- Purpose: guides the trolley that brings casting moulds under a furnace's spout, from one side of the furnace to the other.
- The trolley needs a channel 70 wide inside, open at the top.
- Datum: x = 0 in the furnace's middle, z = 0 on the floor.
- Supports: two base rails, 80 wide, centred at x = ±637, tops at z = 50. Each carries a welded M16 nut and a lock nut, together 29.6 high, for a levelling bolt.
- The track shouldn't stick out past the rails' outer sides at x = ±677.
- Load: up to 150 kg of copper, 1.5 kN, at worst in the middle of the span. Mould and trolley come on top; their weight isn't settled.
- Copper will splash into it.
- 60 a year.

The trolley fixes the inside at 70 mm, and a steel channel of 80 x 40 x 5 has just that between its flanges. I lay it on its back and saw it to 1,354 mm, flush with the base rails. S235 stands splashes and needs no tooling.

It rests only on the levelling nuts, 1,274 mm apart, so that it can be set level on an uneven floor. A 17.5 mm hole at each end takes the M16 bolt.

The flanges guide the wheels and also carry the span. With 1.5 kN in the middle the moment is 1.5 x 1,274 / 4 = 478 N·m. The section modulus is about 3,950 mm³, which gives some 120 MPa, half the yield of S235. Mould and trolley can't have all of the other half: at two thirds of the yield, 157 MPa, the track carries 1.94 kN, which leaves them 0.44 kN, or 45 kg. A mould for 150 kg of copper is likely to weigh more, so the track as drawn needs a packing between floor and channel under its middle, 79.6 mm high and shimmed once the track is level. That halves the span, and leaves 2.4 kN for mould and trolley.

The bolt heads stand 10 mm above the channel's floor near the ends. Beside each head 21 mm remain free, and the trolley's wheels must pass there.

The model, in CadQuery:

```python
"""Mould track. The channel in which a mould trolley runs.

Here z = 0 is the channel's back, which lies 79.6 above the floor.
"""

import cadquery as cq

BASE_HALF = 677
RAIL_W = 80
RAIL_X = BASE_HALF - RAIL_W / 2
TRACK_W = 80
TRACK_H = 40
TRACK_WALL = 5
SIDES = (-1, 1)


def channel(wide, high, wall, start, end):
    """Along x, with its back on z = 0."""
    return (
        cq.Workplane("YZ", origin=(start, 0, 0))
        .moveTo(-wide / 2, 0)
        .lineTo(wide / 2, 0)
        .lineTo(wide / 2, high)
        .lineTo(wide / 2 - wall, high)
        .lineTo(wide / 2 - wall, wall)
        .lineTo(wall - wide / 2, wall)
        .lineTo(wall - wide / 2, high)
        .lineTo(-wide / 2, high)
        .close()
        .extrude(end - start)
    )


CLEAR = {3: 3.4, 4: 4.5, 5: 5.5, 6: 6.6, 8: 9, 10: 11, 12: 13.5, 16: 17.5}


def pair(x, y=0):
    return [(s * x, y) for s in SIDES]


result = (
    channel(TRACK_W, TRACK_H, TRACK_WALL, -BASE_HALF, BASE_HALF)
    .faces("<Z")
    .workplane(origin=(0, 0, 0))
    .pushPoints(pair(RAIL_X))
    .hole(CLEAR[16], TRACK_WALL)
)
```
